A C-shaped hook clamps a copper conductor's foot to a busbar. An M10 screw in the hook pushes on this plate, which lies on the foot's front. Each holder has three clamps, so 12,000 plates are needed a year.

Datum: x from the hook's middle, z up from the bar's centre line.
- Foot: soft copper, z ±14.8, ending at x 13 on one side; on the other the conductor rises from x -15.5. The hook's inside is at z 15.
- Screw axis at z 7.5. Its 6 mm pin passes through the plate and is spun over to a head 8 mm across and 1 mm high. It must turn freely and move 0.7 mm towards the foot without touching it.
- Two conical washers on the pin press on a ring only 6.4 to 7.6 mm in diameter. At 8 Nm the force is 4 kN, or 7.2 kN with an easy thread.
- One M4 screw comes through the foot at z -6. The plate must also fit turned by 180°.
- Dry indoor air.

Copper would dent under a washer's narrow ring, so this plate has to spread the force. At 26 x 29 mm it has about 660 mm² on the foot, an average of 7,200 / 660 = 11 MPa. It still fits below the hook's inside, with 0.5 mm to spare.

The plate is too thin to share the force out evenly, though. Spread at 45° from the washer's ring, the force lands between the rim of the rivet's countersink, 10 mm across, and a circle of 7.6 + 2 x 3 = 13.6 mm. That is 67 mm², and 7,200 / 67 = 107 MPa. Soft copper yields at about 60 MPa, but held in by the metal round it, it bears about three times that, 180 MPa, before it dents deeply. So the foot may be marked round the countersink, but no worse; the washer's bare ring would press with 7,200 / 13.2 = 545 MPa.

The screw's rivet lies in a 90 degree countersink, 10 mm across, on the foot's side. That hides the head and leaves it room to move back as the washers flatten. It also thins the 3 mm plate to 1.8 mm at the edge of the loaded ring. The shear there is 7,200 / (π x 7.6 x 1.8) = 168 MPa, so I use C45 steel, hardened and tempered.

A tapped M4 hole beside the rivet takes the one screw that holds the plate to the foot. It carries none of the clamping force, so 3 mm of thread is enough.

At 12,000 a year a flat plate is best blanked. It is then countersunk, tapped, hardened and coated with zinc flake.

The model, in CadQuery:

```python
"""Thrust plate. Spreads the springs' force over the foot, and holds the clamp screw by its rivet.

Drawn lying flat: x is the brief's x, y is the brief's z, and z runs forward from 0 on the foot.
"""

import cadquery as cq

CLAMP_W = 26
CLAMP_SCREW = 7.5
THRUST_L, THRUST_T, THRUST_HOLE, THRUST_SINK, THRUST_SCREW = 29, 3, 6.2, 10, -6

plate = (
    cq.Workplane("XY")
    .box(CLAMP_W, THRUST_L, THRUST_T, centered=(True, True, False))
    .edges("|Z")
    .fillet(2)
    .faces(">Z")
    .workplane(origin=(0, THRUST_SCREW, 0))
    .hole(4)  # M4
    .faces("<Z")
    .workplane(origin=(0, CLAMP_SCREW, 0))
    .cskHole(THRUST_HOLE, THRUST_SINK, 90)
)

result = plate
```
